- The round skin of a snake robot's neck, open below. Only one is made a year.
- Positions are behind the neck hinge and above the floor.
- It rests on a rib 78 to 83 mm back, of 48.97 mm radius about a centre 44.5 mm up. The rib ends 65.5 mm above the floor, so the crown is free.
- An ABS strip is cemented inside each hem, 118 degrees round from the crown. For service each hem must spring out about 4.5 mm to free its strip from two rods.
- Ahead, a hood of 56.5 mm inner half width ends 5.5 mm in front of the hinge. The head turns 30 degrees each way.
- Under the crown a toothed sector turns about the hinge: 23.3 mm radius up to 88 mm high, bevelled to 20.8 mm at 90.5 mm. Its pinion turns 28.5 mm back, under a screw head that reaches 92.2 mm.
- The next cover's front edge starts 99.5 mm back at the crown.
- A steadying hand presses with 15 N.

The skin has to flex at its hems and keep clear of a turning hood. Aluminium sheet of 1 mm, 5052-H32, does both and bears a steadying hand; it is laser-cut flat, deburred and rolled cold.

A plain cylinder of 49.97 mm outer radius lies on the rib. It wraps 246 degrees, so the hems tuck under and pass the middle of the strips by 5 degrees.

The front edge runs straight across the crown, 16 mm behind the hinge, and from about 35 mm aside it slants back to 28 mm at the hems. At full turn the flank's edge comes about 55 mm from the head's centre line, inside the hood's 56.5 mm. The crown's inside is 93.5 mm up, 3.0 mm above the sector and 1.3 mm above the pinion's screw. To either side the skin curves down and the gap is less. If the slant ran on up to the crown, 13 mm behind the hinge, the sector's upper rim would pass under the edge 15.6 mm aside and 46.0 mm above the skin's centre, 48.6 mm from that centre and only 0.4 mm inside the skin. Under the straight edge it is 13.2 mm aside and 47.9 mm from the centre, 1.1 mm inside the skin.

The steadying hand rules out plastic. Taken as an arch 80 mm wide, a crown of 1 mm ABS would sag 0.03 to 0.05 x 15 N x (49.5 mm)³ / (2200 MPa x 6.7 mm⁴), about 4 to 6 mm, and rub on the turning gears. The aluminium sags a thirtieth as much, 0.1 to 0.2 mm, and its hems still spring out 4.5 mm at about 45 MPa, far below yield. The strips are bonded to it in epoxy, on roughened and degreased faces. Pressed on the front edge alone it may sag two to three times as much, up to 0.6 mm, which leaves 0.5 mm over the sector. A sheet rolled out of round takes from that, so try it there with 15 N while the head turns both ways; if it rubs, file the straight edge back 1 mm more.

The rear edge reaches 95 mm at the crown, short of the next cover. From there it curves forward to about 83 mm low on the flanks, which just covers the rib.

The model, in CadQuery:

```python
"""Neck cover."""

from math import radians, tan
import cadquery as cq

PITCH = 94
BOARD = 5  # the rib's thickness
SKIN = 1  # aluminium 5052-H32; ABS would sag on to the gears under a hand
AXIS_Z = 44.5
COVER_FRONT_R, COVER_REAR_R = 53.5, 49.5  # of the conical covers behind, at their two hinges; the rib's radius follows from them
COVER_ARC = 246  # degrees from hem to hem
COVER_FRONT_RAKE = 11
COVER_REAR_X, COVER_REAR_RAKE = PITCH + 1, 4
COVER_REAR_SWEEP_R = 160  # seen from above, the rear edge curves forward toward the flanks
NECK_FRONT_X = 13  # the neck's cover is a plain cylinder, which at full turn tucks into the hood with 1.4 to spare
NECK_CROWN_X = 16  # over the crown the slanted edge is cut straight here, 1.1 clear of the sector, for a hand may press it in by 0.6
RIB_X = 78


def cover_radius(x):
    return COVER_FRONT_R + (COVER_REAR_R - COVER_FRONT_R) * x / PITCH


RIB_R = cover_radius(RIB_X + BOARD) - SKIN
NECK_R = RIB_R + SKIN

start, end = NECK_CROWN_X, PITCH + 5
top = AXIS_Z + NECK_R
slant = top * tan(radians(COVER_FRONT_RAKE))

# everything behind the slanted front edge
behind_front = (
    cq.Workplane("XZ")
    .polyline([
        (NECK_FRONT_X + slant, 0),
        (2 * PITCH, 0),
        (2 * PITCH, 2 * top),
        (NECK_FRONT_X - slant, 2 * top),
    ])
    .close()
    .extrude(PITCH, both=True)
)

# the raked cylinder that trims the rear edge
rear_sweep = (
    cq.Workplane("XY", origin=(COVER_REAR_X, 0, top))
    .transformed(rotate=(0, COVER_REAR_RAKE, 0))
    .transformed(offset=(-COVER_REAR_SWEEP_R, 0, 0), rotate=(0, 0, 180))
    .circle(COVER_REAR_SWEEP_R)
    .extrude(2 * PITCH, both=True)
)

shell = (
    cq.Workplane("XY", origin=(0, 0, AXIS_Z))
    .transformed(rotate=(90 - COVER_ARC / 2, 0, 0))
    .polyline([(start, NECK_R), (start, NECK_R - SKIN), (end, NECK_R - SKIN), (end, NECK_R)])
    .close()
    .revolve(COVER_ARC, (0, 0, 0), (1, 0, 0))
    .intersect(behind_front)
    .intersect(rear_sweep)
)

result = shell
```
